You are closing the rear of a vane motor's cylinder. Datum: the plate's face against the cylinder. Angles are clockwise seen from behind.

Housing bore 46 mm, ending 9 mm behind the datum. A cover with a 52 mm thread screws over it and presses forward on the plate at 12.5 mm; the cover's O-ring groove is 47 mm outside. Rear bearing: 26 × 8 mm, front face at 4 mm; it takes 220 N forward from the rotor. A 13 mm ring turns ahead of it.

At 55° and 17.5 mm radius the cylinder has a 6.5 mm air hole to be fed through the plate at 6.2 bar. Air must also get under the 3 mm thick vanes, whose ends slide on the plate and stand 9.3 mm off the axis there. At 0° come a 3 mm pin to the cylinder, at 18 mm radius, and a 3.2 mm wide notch in the housing's bore, from 4.5 mm back to its end, to stop rotation. 500 a year.

Vanes rub on one face and a bearing is pressed against a shoulder inside, so I use 42CrMo4: turned, milled, hardened, then ground on the fit, the running face, the bearing's seat and its shoulder.

The body is 45.97 mm, a close slip in the housing. Behind it a flange grows to 49.6 mm. The cover's O-ring takes everything inside 47 mm, so a plain 46 mm plate would leave it no metal to press on. The flange starts 1 mm behind the housing's end, so the clamping force goes into the motor and not the housing.

The air hole runs straight through and leaves 1.25 mm to the bearing's seat. From it a groove 2 mm deep leads inward to 7.6 mm from the axis, past the vanes' lower edges. It is 2.2 mm wide, so a 3 mm vane bridges it and cannot drop in. A radial pin hole at 7 mm takes the pin for the housing's notch.

The part in build123d (millimetres):

```python
"""Rear plate."""

from math import cos, dist, radians, sin
from build123d import *

EDGE = 0.4  # lead-in on shaft ends and bores
UP = (Align.CENTER, Align.CENTER, Align.MIN)
B6000 = (10, 26, 8, 15.1)
B6001 = (12, 28, 8, 17.1)
MOTOR_D = 46
MOTOR_FIT = MOTOR_D - 0.03  # a slip of 0.03: plates and cylinder stray by less than the 0.05 between rotor and bore
CYLINDER_L = 54
FEED_D = 6.5
FEED_R = 17.5
FEED_ANGLE = -55
KICK_W, KICK_DEPTH, KICK_R = 2.2, 2, 8.7  # leads air under the vanes; narrower than a vane, whose end bridges it
PIN_D, PIN_L, PIN_R = 3, 8, 18  # ISO 8750 coiled pins
PIN_DEPTH = 4.5
CLOCK_PROUD = 2
CLOCK_S = 137
GAP_RING_D = 13
COUPLING_L = 10
REAR_FLANGE_D = 49.6
REAR_FLANGE_T = 2.5
PINION_SEAT_S = 27
COUPLING_S = PINION_SEAT_S + 2 * B6001[2]
ROTOR_COUPLING_S = COUPLING_S + COUPLING_L + 1
FRONT_BEARING_S = ROTOR_COUPLING_S + COUPLING_L
CYLINDER_S = FRONT_BEARING_S + B6001[2] + 4
REAR_PLATE_S = CYLINDER_S + CYLINDER_L
REAR_BEARING_S = REAR_PLATE_S + 4
GOVERNOR_S = REAR_BEARING_S + B6000[2]
STACK_END_S = GOVERNOR_S + 0.5


def polar(r, angle, about=(0, 0)):
    return (about[0] + r * cos(radians(angle)), about[1] + r * sin(radians(angle)))


def contour(*rows, start=0.0, bore=False):
    """A turned outline as (radius, z), rising from start. A row is (diameter, z where it ends[, chamfer]); two diameters make a cone."""
    corners, z = [], start
    for d, end, *edge in rows:
        first, last = d if isinstance(d, tuple) else (d, d)
        size = edge[0] if edge else EDGE * (first == last)
        corners += [(first / 2, z, size), (last / 2, end, size)]
        z = end
    side, points = -1 if bore else 1, []
    for k, (r, z, size) in enumerate(corners):
        beside = k + 1 if k % 2 else k - 1
        step = side * (r - corners[beside][0]) if 0 <= beside < len(corners) else r
        size = min(size, step if step < 1.3 else 0.8 * step)
        if size > 0.05:
            points += [(r, z - size), (r - side * size, z)] if k % 2 else [(r - side * size, z), (r, z + size)]
        else:
            points.append((r, z))
    return [p for k, p in enumerate(points) if k == 0 or dist(p, points[k - 1]) > 1e-6]


def half_section(outside, inside=(), plane=Plane.XZ):
    """The section between two contours. A bore that stops short of an end is blind."""
    low, high = outside[0][1], outside[-1][1]
    inside = list(inside)
    if not inside or inside[0][1] > low + 1e-6:
        inside = [(0, low)] + ([(0, inside[0][1])] if inside and inside[0][0] else []) + inside
    if inside[-1][1] < high - 1e-6:
        inside += ([(0, inside[-1][1])] if inside[-1][0] else []) + [(0, high)]
    with BuildSketch(plane) as section:
        with BuildLine():
            Polyline(*outside, *reversed(inside), close=True)
        make_face()
    return section.sketch


REAR_PLATE_L, REAR_SEAT = STACK_END_S - REAR_PLATE_S, REAR_BEARING_S - REAR_PLATE_S
REAR_PLATE_OUTSIDE = contour((MOTOR_FIT, REAR_PLATE_L - REAR_FLANGE_T), (REAR_FLANGE_D, REAR_PLATE_L, 0.2))
REAR_PLATE_INSIDE = contour((GAP_RING_D + 0.2, REAR_SEAT - 0.5, 0), (B6000[3] + 5, REAR_SEAT, 0), (B6000[1], REAR_PLATE_L), bore=True)

with BuildPart() as plate:
    revolve(half_section(REAR_PLATE_OUTSIDE, REAR_PLATE_INSIDE), Axis.Z)
    with Locations(polar(FEED_R, FEED_ANGLE)):
        Cylinder(FEED_D / 2, REAR_PLATE_L, align=UP, mode=Mode.SUBTRACT)
    with BuildSketch():
        with Locations(polar((FEED_R + KICK_R) / 2, FEED_ANGLE)):
            SlotCenterToCenter(FEED_R - KICK_R, KICK_W, rotation=FEED_ANGLE)
    extrude(amount=KICK_DEPTH, mode=Mode.SUBTRACT)
    with Locations((PIN_R, 0)):
        Cylinder(PIN_D / 2, PIN_DEPTH - 0.5, align=UP, mode=Mode.SUBTRACT)
    with Locations(Plane((MOTOR_D / 2 + CLOCK_PROUD - PIN_L, 0, CLOCK_S - REAR_PLATE_S), z_dir=(1, 0, 0))):
        Cylinder(PIN_D / 2, PIN_L, align=UP, mode=Mode.SUBTRACT)

result = plate.part
```
